A spraying drone stands on two tubular skids, each carried by two legs. This joint connects a leg to its skid; there are four in a craft and 1,200 a year.

Datum: the point where the two axes cross, z up the leg.
- Skid: 20 mm tube along y, passing right through, with a 4.5 mm hole along x at the datum.
- Leg: 20 mm tube along z, ending at z = 13.4 mm, with a 4.5 mm hole along y at z = 34 mm.
- M4 bolts, 35 mm long, with locknuts are in stock.
- A foam sleeve on the skid starts 19 mm from the datum, on one side or the other.
- A sideways knock on the skid's end puts up to 376 N on a joint, at the skid's axis; in normal use it carries a quarter of 245 N.
- Mud, stubble, fertiliser and hard landings.

Two tubes crossing at right angles, 1,200 times a year, suit an injection moulding. Glass-filled nylon doesn't corrode in fertiliser, and gives a little in a hard landing.

The part is two sleeves in one: 27 mm across and 36 mm long round the skid, which stays 1 mm clear of the foam, and 26 mm across round the leg, up to z = 48 mm. A step at 13.4 mm stops the leg's end. Walls are about 3 mm throughout, so they cool evenly.

The mould parts through both tubes' axes, with a slide in each of the three mouths. Each bore has 0.6° of draft for its slide and starts 0.12 mm over the tube's radius, so tubes enter by hand and the bolts take up the rest. The cross holes are drilled in a jig.

The knock bends the upper end with at most 376 N × 48 mm = 18 N m. On a section modulus of about 1,000 mm³ that is 18 MPa, so stress doesn't decide the walls.

The model, in build123d:

```python
"""Skid tee."""

import math
from collections import namedtuple
from build123d import *

ARM_Z = 420
CLEAR = {3: 3.4, 4: 4.5, 5: 5.5}
BELLY_T = 2.5
BAY_H = 46  # between the two plates of the craft's centre body
BAY_Z = ARM_Z - BAY_H / 2
BELLY_Z = BAY_Z - BELLY_T
LEG_D = 20
LEG_SPLAY = 20
SKID_Z = 22
SPLAY = math.radians(LEG_SPLAY)
LEG_REACH = (BELLY_Z - SKID_Z) / math.cos(SPLAY)
LEG_TOP, LEG_L = 19, 364
LEG_SOCKET_D = 26
TEE_D, TEE_L, TEE_H, TEE_BOLT = 27, 36, 48, 34
TEE_SEAT = LEG_REACH - LEG_TOP - LEG_L
UP = (Align.CENTER, Align.CENTER, Align.MIN)
CUT = Mode.SUBTRACT
Drilled = namedtuple("Drilled", "at along d depth tap thread pitch ream", defaults=(None,) * 4)


def half_section(points, plane=Plane.XZ):
    """The face to revolve: (radius, z) for an upright piece, (x, radius) for a lying one."""
    return Face(Wire.make_polygon([plane.from_local_coords(p) for p in points]))


def drill(holes):
    """Cuts holes with the drill's point; threads stand at their major diameter."""
    for hole in holes:
        r = (hole.ream or hole.d) / 2
        mouth = [(hole.tap / 2, 0), (hole.tap / 2, hole.thread), (r, hole.thread)] if hole.tap else [(r, 0)]
        section = half_section([(0, 0), *mouth, (r, hole.depth), (0, hole.depth + 0.6 * r)])
        add(Plane(hole.at, z_dir=hole.along) * Solid.revolve(section, 360, Axis.Z), mode=CUT)


def cross_hole(d, z, across):
    """A hole along y through a piece of that width."""
    return Drilled((0, -across / 2, z), (0, 1, 0), d, across + 1)


TEE_HOLES = [cross_hole(CLEAR[4], TEE_BOLT, TEE_D), Drilled((TEE_D / 2, 0, 0), (-1, 0, 0), CLEAR[4], TEE_D + 1)]


def tee_bores():
    """The leg's seat and the two halves of the skid's, each with its draft."""
    r, lean = LEG_D / 2 + 0.12, math.tan(math.radians(0.6))
    seats = [((0, 0, TEE_SEAT), (0, 0, 1), TEE_H - TEE_SEAT), ((0, 0, 0), (0, 1, 0), TEE_L / 2), ((0, 0, 0), (0, -1, 0), TEE_L / 2)]
    leg, *skid = [Solid.make_cone(r, r + lean * length, length, Plane(at, z_dir=way)) for at, way, length in seats]
    return [leg + Solid.make_cone(r - 1, r - 0.8, TEE_SEAT) - skid, *skid]


holes = TEE_HOLES

with BuildPart() as tee:
    Cylinder(TEE_D / 2, TEE_L, rotation=(90, 0, 0))
    Cylinder(LEG_SOCKET_D / 2, TEE_H, align=UP)
    add(tee_bores(), mode=CUT)
    drill(holes)

result = tee.part
```
